We want a moulded grip for the steel levers of a rivet gun, and your part is its firm inner half. It goes on a 16 mm tube, whose last 122 mm are free for it and whose final 25 mm are knurled. No glue: an assembler presses it on.

A soft skin gets moulded over it afterwards, from 18 to 106 mm behind the mouth. The skin is 1.5 to 3 mm thick there and mustn't creep round or along under a gloved hand pushing with up to 282 N. Your ends stay bare and meet the skin flush, at 25.5 mm diameter in front and 28.5 mm behind.

With the tool shut, the two tube axes are 75 mm apart at the mouths and 86 mm at the far ends, and 40 mm must stay clear between the grips. Tools get dropped on their ends. 40,000 a year.

TPU of 95 Shore A stretches over the tube yet holds its shape under the skin, and it can be injection moulded in one shot.

The bore tapers from 15.9 to 15.3 mm, so it starts easily and grips the knurled end hardest. A 4 mm vent in the floor lets the air out while pressing, and lets the mould hold its long core pin at both ends.

Under the skin the core is 22.5 mm across, a wall of about 3.5 mm. Seven raised bars above and seven below, some joined in H shapes, stand through the skin and stop it creeping. Their sides taper 2° to leave the mould.

The rear swells to about 31 mm to keep the hand on, and still leaves over 50 mm between the grips. Solid, that cap would be thick and sink as it cools, so a ring-shaped hollow 17 mm deep cores it out.

CAD program (FreeCAD, mm):

```python
"""Grip core. The firmer first shot, 95 Shore A, which is pressed onto the tube."""

from math import hypot, radians, sin, tan

import FreeCAD as App
import Part
from FreeCAD import Vector

EDGE = 0.5
LEAD_IN = 0.3
TUBE_D = 16
GRIP_L, GRIP_END_R, LIP_R = 126, 4, 0.6
GRIP_ROWS = [(0, 20.5), (18, 25.5), (41, 28.5), (74, 26.5), (106, 28.5), (GRIP_L, 31.8)]  # place, diameter
SKIN_FROM, SKIN_TO = 18, 106
CORE_D, GRIP_DEPTH, VENT_D = 22.5, 122, 4
GRIP_MOUTH_D, GRIP_FLOOR_D = TUBE_D - 0.1, TUBE_D - 0.7  # the bore tapers
HOLLOW_D, HOLLOW_W, HOLLOW_DEPTH, HOLLOW_DRAFT = 22.2, 2.2, 17, 1  # a ring-shaped hollow cores out the end cap
PAD_PITCH, PAD_L, PAD_W, WAIST_W, NUB_L, NUB_W, PAD_R, PAD_PROUD, PAD_DRAFT = 9, 15, 4.8, 6, 13.5, 7.5, 1.2, 0.3, 2

ORIGIN, AXIS = Vector(0, 0, 0), Vector(1, 0, 0)


def grip_form(start=0, end=GRIP_L, proud=0):
    """The grip's swelling outline, solid, between two places along it."""
    curve = Part.BSplineCurve()
    curve.interpolate([Vector(x, d / 2 + proud, 0) for x, d in GRIP_ROWS])
    outline = curve.toShape()

    def round_centre(u):
        tangent = outline.tangentAt(u)
        return outline.valueAt(u) + Vector(tangent.y, -tangent.x, 0) * GRIP_END_R

    # the end's rounding touches the outline where its centre lies GRIP_END_R from the end face
    low, high = 0.9 * outline.LastParameter, outline.LastParameter
    for _ in range(50):
        touch = (low + high) / 2
        if round_centre(touch).x < GRIP_L - GRIP_END_R:
            low = touch
        else:
            high = touch
    centre, touch_point = round_centre(touch), outline.valueAt(touch)
    end_point = Vector(GRIP_L, centre.y, 0)
    halfway = ((touch_point - centre) + (end_point - centre)).normalize()
    corners = [end_point, Vector(GRIP_L, 0, 0), Vector(0, 0, 0), outline.valueAt(outline.FirstParameter)]
    side = Part.Wire(
        [
            curve.toShape(outline.FirstParameter, touch),
            Part.Arc(touch_point, centre + halfway * GRIP_END_R, end_point).toShape(),
        ]
        + [Part.LineSegment(a, b).toShape() for a, b in zip(corners, corners[1:])]
    )
    form = Part.Face(side).revolve(ORIGIN, AXIS, 360)
    length = Part.makeBox(end - start, GRIP_L, GRIP_L, Vector(start, -GRIP_L / 2, -GRIP_L / 2))
    return form.common(length)


def round_corner(before, corner, after, radius):
    """The arc that rounds the corner between two straight lines."""
    back, ahead = (before - corner).normalize(), (after - corner).normalize()
    half = back.getAngle(ahead) / 2
    reach = radius / tan(half)
    middle = corner + (back + ahead).normalize() * (radius / sin(half) - radius)
    return Part.Arc(corner + back * reach, middle, corner + ahead * reach).toShape()


def join_arcs(arcs):
    """A closed wire of arcs with straight lines between them."""
    edges = []
    for arc, following in zip(arcs, arcs[1:] + arcs[:1]):
        line = Part.LineSegment(arc.valueAt(arc.LastParameter), following.valueAt(following.FirstParameter))
        edges += [arc, line.toShape()]
    return Part.Wire(edges)


def bar_outline(z, inset):
    """The outline of a bar-shaped pad at height z, drawn in by inset all round."""
    half, straight, top = PAD_W / 2 - inset, (PAD_L - PAD_W) / 2, PAD_L / 2 - inset
    return join_arcs(
        [
            Part.Arc(
                Vector(s * half, s * straight, z), Vector(0, s * top, z), Vector(-s * half, s * straight, z)
            ).toShape()
            for s in (1, -1)
        ]
    )


def pad_outline(z, inset):
    """The outline of an H-shaped pad at height z, drawn in by inset all round."""
    near, far = PAD_PITCH - PAD_W / 2 + inset, PAD_PITCH + PAD_W / 2 - inset
    straight, top = (PAD_L - PAD_W) / 2, PAD_L / 2 - inset
    waist = WAIST_W / 2 - inset
    tip = NUB_L / 2 - inset * hypot(NUB_W, NUB_L) / NUB_W
    nub = (tip - waist) * NUB_W / NUB_L
    # the draft sharpens the nub's tips and widens the inner corners
    sharp, wide = PAD_R - inset, PAD_R + inset
    radii = [wide, wide, sharp, wide, wide]
    arcs = []
    for s in (1, -1):  # one half, then the same half turned round
        corners = [
            Vector(s * x, s * y, z)
            for x, y in [
                (near, straight),
                (near, waist),
                (nub, waist),
                (0, tip),
                (-nub, waist),
                (-near, waist),
                (-near, straight),
            ]
        ]
        arcs.append(
            Part.Arc(Vector(s * far, s * straight, z), Vector(s * PAD_PITCH, s * top, z), corners[0]).toShape()
        )
        arcs += [round_corner(*corner) for corner in zip(corners, corners[1:], corners[2:], radii)]
        arcs.append(
            Part.Arc(corners[-1], Vector(-s * PAD_PITCH, s * top, z), Vector(-s * far, s * straight, z)).toShape()
        )
    return join_arcs(arcs)


def grip_pads():
    """Three bars and two H-shaped pads; they stand through the skin and key it."""
    middle = (SKIN_FROM + SKIN_TO) / 2
    height = TUBE_D / 2
    inset = height * tan(radians(PAD_DRAFT))
    pad = Part.makeLoft([pad_outline(0, 0), pad_outline(height, inset)], True, True)
    bar = Part.makeLoft([bar_outline(0, 0), bar_outline(height, inset)], True, True)
    form = grip_form(SKIN_FROM, SKIN_TO, PAD_PROUD)
    pads = []
    for shape, steps in ((bar, (-4, 0, 4)), (pad, (-2, 2))):
        below = shape.mirror(ORIGIN, Vector(0, 0, 1))  # the same pads below
        for step in steps:
            x = middle + step * PAD_PITCH
            pads.append(shape.translated(Vector(x, 0, TUBE_D / 2)).common(form))
            pads.append(below.translated(Vector(x, 0, -TUBE_D / 2)).common(form))
    return pads


def grip_hollows():
    """The tube's bore, with its lead-in and a vent through its floor, and the ring in the end cap."""
    floor, flare = GRIP_L - HOLLOW_DEPTH, HOLLOW_DEPTH * tan(radians(HOLLOW_DRAFT))
    inner, outer = (HOLLOW_D - HOLLOW_W) / 2, (HOLLOW_D + HOLLOW_W) / 2
    bore = [(0, 0), (0, TUBE_D / 2 + LEAD_IN), (3 * LEAD_IN, GRIP_MOUTH_D / 2), (GRIP_DEPTH, GRIP_FLOOR_D / 2),
            (GRIP_DEPTH, VENT_D / 2), (GRIP_L, VENT_D / 2), (GRIP_L, 0)]
    ring = [(floor, inner), (floor, outer), (GRIP_L - 2 * EDGE, outer + flare), (GRIP_L, outer + flare + 2 * EDGE), (GRIP_L, inner - flare)]
    return [
        Part.Face(Part.makePolygon([Vector(x, r, 0) for x, r in points + points[:1]])).revolve(ORIGIN, AXIS, 360)
        for points in (bore, ring)
    ]


hollow = True

core = grip_form(0, SKIN_FROM).multiFuse(
    [
        grip_form(SKIN_TO, GRIP_L),
        Part.makeCylinder(CORE_D / 2, SKIN_TO - SKIN_FROM, Vector(SKIN_FROM, 0, 0), AXIS),
    ]
)
# a bead round the mouth
bead_circle = Part.Circle(Vector(1.5 * LIP_R, GRIP_ROWS[0][1] / 2, 0), Vector(0, 0, 1), LIP_R)
bead = Part.Face(Part.Wire(bead_circle.toShape())).revolve(ORIGIN, AXIS, 360)
core = core.fuse(bead).multiFuse(grip_pads()).removeSplitter()
if hollow:
    for tool in grip_hollows():
        core = core.cut(tool)

result = core.removeSplitter()
Part.show(result)
```
